This is the moving spine of a joystick. Heights count from the centre of tilt.

- Top: a 35 mm ball with an M6 thread 10 mm deep. Its flat underside is 28.5 up, its centre 45 up.
- A loose cover sleeve, bore 9.2 mm, fills the space from 1.2 up to the ball.
- A half-ball pivot, bore 7.1 mm, has its top face 1.2 up and must be pressed down.
- A spring seat with a reamed 7.0 mm bore, 11 mm long, starts 9.5 down. It must hold the shaft upright within 0.4°.
- An actuator, bore 7.1 mm, ends 35 down. The spring pushes it downwards with about 5 N, and it must stay on.
- The case floor is 46 down.
- 150 N sideways at the ball's centre is stopped by a gate 32 down.
- The ball is tightened by hand tools and can be changed by players.
- Sweat and grease; 20,000 a year.

Strength at the ball's thread decides the material. With the ball's centre 16.5 mm above the shoulder, 150 N gives 2,475 N mm. The 4.7 mm thread relief then sees 243 MPa. Bright free-cutting steel 11SMnPb30 yields at about 400 MPa and turns quickly. Nickel plating resists sweat.

The bar is 9 mm, so the part under the sleeve keeps its full diameter. It ends in two shoulders: the upper one seats the ball, the lower one presses the pivot. Below that the stem is 6.94 mm. In the 11 mm reamed bore, 0.06 mm of play allows 0.3° of lean. At the centre of tilt the stem carries 6,750 N mm, or 206 MPa.

A groove 5 mm in diameter and 0.8 mm wide takes a standard E-clip just under the actuator. The shaft runs on to 40 mm down, 6 mm clear of the floor. A 1.2 mm screwdriver slot in that end holds the shaft while the ball is tightened. Both ends are chamfered.

The model, in CadQuery:

```python
"""Shaft. M6 at the top for the ball, a groove for the E-clip at the bottom."""

import cadquery as cq

BALL_H = 38
PIVOT_DEPTH = 7
BALL_FLAT = 16.5
PIVOT_TOP = 1.2
SHAFT_D, SHAFT_END, THREAD_D, THREAD_L, SLOT_W, SLOT_DEPTH = 9, 40, 6, 9.5, 1.2, 1.5
CLIP_GROOVE = 5
CLIP_T = 0.7
SEAT_BORE, SEAT_PLAY = 7, 0.06  # reamed: this fit keeps the shaft upright
NOSE_END = 35
BALL_Z = PIVOT_DEPTH + BALL_H
SHOULDER = BALL_Z - BALL_FLAT


def turned(*points):
    """A solid of revolution about z from its (radius, height) outline."""
    return cq.Workplane("XZ").polyline(points).close().revolve(360, (0, 0, 0), (0, 1, 0))


STEM_R, GROOVE_W, RELIEF_D, RELIEF_W, CHAMFER = (SEAT_BORE - SEAT_PLAY) / 2, CLIP_T + 0.1, 4.7, 2, 0.4

top, groove = SHOULDER + THREAD_L, -NOSE_END + GROOVE_W - CLIP_T
shaft = turned((0, -SHAFT_END), (STEM_R - CHAMFER, -SHAFT_END), (STEM_R, CHAMFER - SHAFT_END), (STEM_R, PIVOT_TOP), (SHAFT_D / 2, PIVOT_TOP),
               (SHAFT_D / 2, SHOULDER), (RELIEF_D / 2, SHOULDER), (RELIEF_D / 2, SHOULDER + RELIEF_W), (THREAD_D / 2, SHOULDER + RELIEF_W),
               (THREAD_D / 2, top - 0.7), (THREAD_D / 2 - 0.7, top), (0, top))
shaft = shaft.cut(turned((CLIP_GROOVE / 2, groove), (STEM_R, groove), (STEM_R, groove - GROOVE_W), (CLIP_GROOVE / 2, groove - GROOVE_W)))
# screwdriver slot
slot = cq.Workplane("XY", origin=(0, 0, -SHAFT_END)).box(SHAFT_D, SLOT_W, SLOT_DEPTH, centered=(True, True, False))

result = shaft.cut(slot)
```
